- Covers the live terminals of two battery modules in a 104 V pack, so that a hand or a dropped tool cannot bridge them.
- Datum: on the modules' flat tops, midway between the two, on the line of terminals; x towards the pack's middle.
- Terminals at x -74, -30, 30 and 74: posts of 22 diameter. Bolt heads end 24 above the tops.
- A 26 wide bar joins -30 to 30. Another leaves 74 and crosses the pack's middle at x 104, where a matching cover begins.
- A cable lug on -74 leaves square to the row, to the front. Its barrel is 17.5 in diameter, with its top 28 up. It is bare metal, and ends 46 in front of the line of terminals.
- Each module offers an M4 thread in its top, at x -52 and 52.
- Must come off for service with the cables in place.
- One a year; dry, indoors.

The hood has to insulate, drop over finished wiring and keep each module's two poles apart. PA12 insulates, and powder printing makes the inner walls and the notch without a mould.

It is a cap 199.5 mm long, 40 wide and 32 high, with 2 mm walls. That leaves 6 mm above the bolt heads. The end towards the pack's middle is open for the crossing bar and stops 0.5 mm short of the centre.

Two solid barriers, 10 mm wide, stand at x -52 and 52, between the poles of each module. They clear the bar's ends by 4 mm. Each also carries a 4.5 mm hole for a long M4 screw, so the barriers double as screw posts and the thin roof is not bent when they are tightened.

The front wall has a notch 20 mm wide and 29.5 high, open below. It slips over the lug's barrel from above, so the cable stays bolted on.

The hood alone doesn't make the lug safe to touch: its front face is 20 mm from the line of terminals and the barrel ends at 46, so 26 mm of live metal stands outside. The battery cable's designer is therefore asked for a heat-shrink sleeve over the whole barrel and 20 mm of the cable's insulation, at most 0.5 mm thick once shrunk. It begins 8 mm inside the hood's front face. The barrel is then 18.5 mm across with its top 28.5 up, and the notch clears it by 0.75 mm at each side and 1 mm above. A 19 mm notch would suit the bare barrel, but would leave the sleeve only 0.25 mm at each side, and could scrape it as the hood goes on.

CAD program (build123d, mm):

```python
"""Right terminal hood."""

from functools import cache
from build123d import *

MODULE = (100, 320, 200)
MODULE_PITCH = 104
LINK_PITCH = 60
BAR_T = 4
TERMINAL_Y = -130
HOOD = (40, 32, 2)
SLEEVE = 0.5  # heat-shrink on the battery lug's barrel, once shrunk
CABLE_LUGS = {  # bolt, palm's width and thickness, barrel's diameter, its distance from the bolt, its length, whether it stands upright
    "Driver lug": (6, 14, 2.5, 9.5, 11, 23, False), "Battery lug": (8, 24, BAR_T, 17.5, 12, 34, False), "Feed lug": (8, 16, 2.5, 9.5, 15, 32, True), "Main lug": (8, 22, 4, 17.5, 19, 50, True),
    "Return lug": (8, 14, 1, 6, 13, 18, True), "Tap fuse": (8, 18, 1.5, 16, 19, 55, True), "Charge fuse": (8, 18, 1.5, 16, 19, 55, True)}
CLEAR = {3: 3.4, 4: 4.5, 5: 5.5, 6: 6.6, 8: 8.5}


def slab(x0, x1, y0, y1, z0, z1):
    return Solid.make_box(x1 - x0, y1 - y0, z1 - z0, Plane((x0, y0, z0)))


def rod(d, start, end):
    way = Vector(end) - Vector(start)
    return Solid.make_cylinder(d / 2, way.length, Plane(start, z_dir=way))


def hole(place, d, depth):
    """A hole sunk from a screw's seat."""
    add(rod(d, (0, 0, 0), (0, 0, -depth)).moved(place), mode=Mode.SUBTRACT)


MODULE_TERMINALS = [(side * (MODULE_PITCH - LINK_PITCH) / 2, TERMINAL_Y) for side in (-1, 1)]
MODULE_TOP = MODULE[2] + 10


@cache
def make_left_terminal_hood():
    """It covers the terminals of two modules, with a barrier between each one's poles, and is open toward the other hood. A notch in its front drops over the battery lug's sleeved barrel."""
    (width, high, wall), inner, outer = HOOD, 0.5 - MODULE_PITCH, MODULE_PITCH - 8
    barrel, lug = CABLE_LUGS["Battery lug"][3] + 2 * SLEEVE + 1.5, MODULE_PITCH / 2 + MODULE_TERMINALS[1][0]
    with BuildPart() as part:
        add(slab(inner, outer, -width / 2, width / 2, 0, high))
        fillet(part.edges().group_by(Axis.Z)[-1].filter_by(Axis.X), wall)
        add(slab(inner, outer - wall, wall - width / 2, width / 2 - wall, 0, high - wall), mode=Mode.SUBTRACT)
        for x in (-MODULE_PITCH / 2, MODULE_PITCH / 2):
            add(slab(x - 5, x + 5, wall - width / 2, width / 2 - wall, 0, high))
            hole(Pos(x, 0, high), CLEAR[4], high)
        with BuildSketch(Plane.XZ):
            with Locations((lug, 0)):
                SlotOverall(2 * (MODULE_TOP - MODULE[2] + barrel - SLEEVE), barrel, rotation=90)
        extrude(amount=width / 2, mode=Mode.SUBTRACT)
    return part.solid()


result = mirror(make_left_terminal_hood(), Plane.YZ)
```
